- Holds a 21 g cable coupler in a sheet panel and frees it under one finger, with less than 20 N.
- Datum: the body's roof on its centre line, at the joint of its two halves; mm.
- Panel: 1.5 sheet, front surface 7.5 forward; the opening's upper edge is 3.1 up.
- Seat: 7.5 to 11.5 rearward on a roof that falls 0.5 degrees to the rear; 11.3 wide, 1.2 high under two lips that leave 6.2 between them.
- Thrust face: the front half's deck ends at the joint, 0.4 high, 2.65 to 6.55 to the right, seen from the front; a roof notch behind it spans 2.9 to 6.1, 1.5 long and 0.8 deep. The deck runs on forward under the latch.
- Backing spring: 4.5 wide, 0.2 thick, lies on the roof and turns up at 10.5 rearward.
- A cord pull puts 20 N on the latch, forward.
- Stays loaded for years at -10 to +60 °C. 300,000 a year.

The part must flex and slide, so it is moulded in acetal.

The arm is 9.8 x 1.2 and bends over 13.3 from root to tooth. A land 3.4 up meets the panel's edge nearly 0.4 early, counting the foot's tilt, so the panel keeps the arm loaded. The tooth rises 0.6 above that land and lets go after 1.0 of travel. The deck stops the arm at about 1.3; with the finger 10.7 from the root the strain is then 3 × 1.2 × 1.3 / (10.7 × 29.2) = 1.5%.

The tooth's face is undercut by 10 degrees, more than its 7.7 of turn at the stop, so it cannot become a ramp.

The 1.15 foot carries two 0.13 ribs that the lips crush. A toe on one side, with a claw 0.6 below the roof, passes the 20 N to the front half; one slide forms the gap above it. A groove and an eye take the spring. The gate is at the foot, to keep weld lines out of the arm.

The model, in CadQuery:

```python
"""Latch."""

from math import radians, tan
import cadquery as cq

LENGTH = 32
SEAM = LENGTH / 2
DRAFT = 0.5
EDGE_R = 0.3
WALL = 1
PLAY = 0.1
PANEL_Y = (8.5, 10.2)  # room for the panel, from the coupler's front end
LIP_Y = (7.5, 11.5)
ROOT_Y = 6
FOOT_W, FOOT_T, SPINE_W, SPINE_H = 11, 1.15, 5.9, 1.7
FOOT_RIB_X, FOOT_RIB_H, FOOT_RIB_LEAD = (4.9, 5.4), 0.13, 0.8
ARM_W, ARM_T, ARM_TIP, ARM_RISE = 9.8, 1.2, (-9.8, 3.15), 2
TOOTH_W, TOOTH_Z, PAD_Z = 6.8, 4, 3.8
TOOTH_LAND, TOOTH_UNDERCUT, BEARING_Z = 0.2, 10, 3.4  # the panel presses the bearing land down 0.4
NOSE_LAND, PAD_LEN, PAD_LAND = 0.4, 5.5, 1.5
PAD_CORE_W, PAD_CORE_LEN, PAD_CORE_H = 7.4, 2.4, 0.6
WING_W, WING_Z = 12.8, (1.55, 3.6)
WING_LEN = 2.5
BUMPER_X, BUMPER_Y, BUMPER_Z = (4.3, 6), (-4.1, -3.3), 1.3
TOE_X, TOE_T = (2.35, 6.5), 0.8
CLAW_X, CLAW_LEN, CLAW_H = (3, 6), 1.2, 0.6
LATCH_R = 0.6
TONGUE_W, TONGUE_T, TONGUE_R = 4.5, 0.2, 0.8
TONGUE_END = (10.5, 1.6)
SIDES = (-1, 1)


def across(y):
    """Workplane square to y, with x and z as its axes; its normal points forward."""
    return cq.Workplane("XZ", origin=(0, y, 0))


def span(u, v):
    """Corners of the rectangle between two pairs of limits."""
    (u0, u1), (v0, v1) = sorted(u), sorted(v)
    return (u0, v0), (u1, v0), (u1, v1), (u0, v1)


def centred(width):
    return -width / 2, width / 2


def sided(side, limits):
    return [side * limit for limit in limits]


def prism(width, points):
    """Profile in y and z, extruded to a width that is centred on x = 0."""
    return cq.Workplane("YZ", origin=(-width / 2, 0, 0)).polyline(points).close().extrude(width)


def arm_top(y):
    return ARM_TIP[1] - (y - ARM_TIP[0]) * tan(radians(ARM_RISE))


def arm_under(y):
    return arm_top(y) - ARM_T


catch, stop = [y - SEAM for y in PANEL_Y]
tip, tooth, heel, end = ARM_TIP[0], catch - PLAY, LIP_Y[0] - PLAY, LIP_Y[1]

# nose, which passes through the panel
latch = (
    prism(ARM_W, [(tip, arm_under(tip)), (stop, arm_under(stop)), (stop, arm_top(stop)), ARM_TIP])
    .edges("|Z").edges("<Y").fillet(LATCH_R)
    .faces("<Z").edges().filter(lambda e: e.Center().y < stop - PLAY).fillet(EDGE_R)
)

# thumb pad, arm and root
arm = (
    prism(ARM_W, [(stop, arm_under(stop)), (ROOT_Y, arm_under(ROOT_Y)), (ROOT_Y, 0), (heel, 0), (heel, arm_top(heel)),
                  (stop + PAD_LEN, arm_top(stop + PAD_LEN)), (stop + PAD_LAND, PAD_Z), (stop, PAD_Z)])
    .edges(cq.selectors.NearestToPointSelector((0, ROOT_Y, arm_under(ROOT_Y)))).fillet(EDGE_R)
    .edges(cq.selectors.NearestToPointSelector((0, heel, arm_top(heel)))).fillet(LATCH_R)
)
latch = latch.union(arm).edges("|Y").edges(">Z").fillet(LATCH_R)

# the thumb pad is cored from below
core = (
    cq.Workplane("XY", origin=(0, stop + WALL + PAD_CORE_LEN / 2, arm_under(stop) + PAD_CORE_H))
    .rect(PAD_CORE_W, PAD_CORE_LEN)
    .extrude(-WALL)
    .edges("|Z").fillet(LATCH_R)
)
latch = latch.cut(core)

# tooth, and the land that bears on the panel's edge
crest = tooth + (TOOTH_Z - BEARING_Z) * tan(radians(TOOTH_UNDERCUT))
latch = latch.union(prism(TOOTH_W, [ARM_TIP, (stop, arm_top(stop)), (stop, BEARING_Z), (tooth, BEARING_Z),
                                    (crest, TOOTH_Z), (tip, TOOTH_Z)]))

# ramp, which leads nose and tooth under the panel's edge
latch = latch.cut(prism(ARM_W, [(tip, arm_under(tip) + NOSE_LAND), (tooth - TOOTH_LAND, TOOTH_Z), (tip, TOOTH_Z)]))

# wings, which bear on the back of the panel
wings = (
    across(stop)
    .center(0, sum(WING_Z) / 2)
    .rect(WING_W, WING_Z[1] - WING_Z[0])
    .extrude(-WING_LEN)
    .edges("|Y").fillet(EDGE_R)
    .cut(across(stop).polyline(span(centred(ARM_W - 2 * LATCH_R), WING_Z)).close().extrude(-WING_LEN))
)
latch = latch.union(wings)

# bumpers, which end the stroke on the deck
for side in SIDES:
    latch = latch.union(
        cq.Workplane("XY", origin=(0, 0, BUMPER_Z))
        .polyline(span(sided(side, BUMPER_X), BUMPER_Y)).close()
        .extrude(WING_Z[0] - BUMPER_Z)
    )

# foot, which fills the seat
latch = latch.union(prism(FOOT_W, span((ROOT_Y, end), (0, FOOT_T))))

# ribs, which the lips crush
top = FOOT_T + FOOT_RIB_H
for side in SIDES:
    latch = latch.union(
        cq.Workplane("YZ", origin=(side * FOOT_RIB_X[0], 0, 0))
        .polyline([(heel, FOOT_T), (end, FOOT_T), (end - FOOT_RIB_LEAD, top), (heel, top)]).close()
        .extrude(side * (FOOT_RIB_X[1] - FOOT_RIB_X[0]))
    )

# spine, between the lips
latch = latch.union(prism(SPINE_W, span((heel, end), (0, SPINE_H))))

# toe, which stands against the deck
latch = latch.union(
    cq.Workplane("YZ", origin=(TOE_X[0], 0, 0))
    .polyline(span((PLAY, heel), (0, TOE_T))).close()
    .extrude(TOE_X[1] - TOE_X[0], taper=DRAFT)
)

# claw, which deepens the toe's hold
latch = latch.union(
    cq.Workplane("XY", origin=(0, 0, TOE_T / 2))
    .polyline(span(CLAW_X, (PLAY, PLAY + CLAW_LEN))).close()
    .extrude(-TOE_T / 2 - CLAW_H)
)

# groove and eye for the latch spring
groove = centred(TONGUE_W + 2 * PLAY)
latch = latch.cut(cq.Workplane("XY").polyline(span(groove, (ROOT_Y, end))).close().extrude(TONGUE_T))
latch = latch.cut(
    cq.Workplane("XY")
    .polyline(span(groove, (TONGUE_END[0] - TONGUE_R - TONGUE_T / 2, TONGUE_END[0] + TONGUE_T))).close()
    .extrude(SPINE_H)
)

result = latch
```
